- Closes the front of a prosthetic forearm and sits between the hand and the wrist shaft.
- Datum: wrist axis at the palm's heel face; z toward the elbow, y toward the back of the hand.
- Palm: four M3 threads on a 20 mm circle at 45° to x and y. The palm's back surface lies at y = 11.2 and can serve to set the angle.
- Shaft: flange 26 mm across, z = 2.5 to 5.5, with matching holes.
- Forearm: front face at z = 4.6 with a 34.4 mm round opening, to stay covered while the hand turns 180°.
- Four leads cross on the back side, outside the flange. Their plugs measure 8.2 × 4.1 mm, with a key 1.4 mm wide that stands out 0.8 mm in the middle of one long side, and must pass.
- Load: 14.7 N at 64 mm ahead; 3 N m about the axis.
- Quantity: 20 a year.

The plate is clamped between flange and palm, so it works mainly in compression, and solid-printed PETG is enough. At stall the four screws share 3 / (4 × 0.010) = 75 N each.

It is an oval of 53 × 40 mm. Its short half-width of 20 mm overlaps the 17.2 mm radius of the opening at every angle. At 4 mm thick it runs 0.6 mm clear of the forearm. A seat 1.5 mm deep centres the flange and leaves 2.5 mm under it.

The leads pass a curved slot 5.2 mm wide at 15.5 mm radius, which lets a plug through with its key outward: the plug's corners then reach a radius of 17.5 mm and its key 17.8 mm, within the slot's 18.1 mm. With the key inward it jams. The wall outside it is 1.9 mm. A pilot hole at (14, 13.5) takes a small screw whose head lies against the palm's back and sets the plate's angle. It prints face down, with the flange's seat open upward.

CAD program (CadQuery, mm):

```python
"""Wrist plate."""

import math
import cadquery as cq


def polar(radius, angle):
    return radius * math.cos(math.radians(angle)), radius * math.sin(math.radians(angle))


def bolt_circle(radius, first):
    return [polar(radius, first + 90 * k) for k in range(4)]


LEAD_IN = 0.3
M3_CLEAR = 3.4
TAB_PILOT = 1.9
OVAL = 2.2  # fullness of the outline; 2 is an ellipse
PLATE_W, PLATE_H, PLATE_T, PLATE_CHAMFER = 53, 40, 4, 0.6
CLOCKING_AT = (14, 13.5)
LEAD_SLOT_R = 15.5
LEAD_SLOT_W = 5.2
LEAD_SLOT = (86, 48)
FLANGE_D = 26
FLANGE_FROM = 2.5
FLANGE_R = 10


def half_oval(sketch, x0, x1, high):
    """One half of an oval in the XY plane, from (x1, 0) over y = high to (x0, 0)."""
    points = []
    for k in range(13):
        c, s = polar(1, 15 * k)
        reach = (abs(c) ** OVAL + abs(s) ** OVAL) ** (-1 / OVAL)
        points.append(((x0 + x1) / 2 + (x1 - x0) / 2 * c * reach, high * s * reach))
    tangents = [(0, high * way * math.pi / 12) for way in (1, -1)]
    return sketch.spline(points, tangents=tangents, parameters=list(range(13)), scale=False)


def oval(half_w, half_h):
    upper = half_oval(cq.Workplane("XY"), -half_w, half_w, half_h)
    return half_oval(upper, half_w, -half_w, -half_h).close()


def eased_hole(body, diameter, depth=None):
    """A hole with a lead-in at its mouth."""
    return body.cskHole(diameter, diameter + 2 * LEAD_IN, 90, depth)


def arc_slot(radius, width, start, sweep):
    inner, outer = radius - width / 2, radius + width / 2
    middle, end = start + sweep / 2, start + sweep
    return (
        cq.Workplane("XY")
        .moveTo(*polar(outer, start))
        .threePointArc(polar(outer, middle), polar(outer, end))
        .tangentArcPoint(polar(inner, end), relative=False)
        .threePointArc(polar(inner, middle), polar(inner, start))
        .tangentArcPoint(polar(outer, start), relative=False)
        .close()
    )


FLANGE_HOLES = bolt_circle(FLANGE_R, 45)

plate = oval(PLATE_W / 2, PLATE_H / 2).extrude(PLATE_T)
plate = plate.faces(">Z").edges().chamfer(PLATE_CHAMFER)
plate = eased_hole(plate.faces("<Z").workplane(origin=(*CLOCKING_AT, 0)), TAB_PILOT)
plate = plate.cut(
    cq.Workplane("XY", origin=(0, 0, FLANGE_FROM)).circle(FLANGE_D / 2 + 0.1).extrude(PLATE_T)
)
plate = plate.cut(
    cq.Workplane("XY").pushPoints(FLANGE_HOLES).circle(M3_CLEAR / 2).extrude(PLATE_T)
)
plate = plate.cut(arc_slot(LEAD_SLOT_R, LEAD_SLOT_W, *LEAD_SLOT).extrude(PLATE_T))

result = plate
```
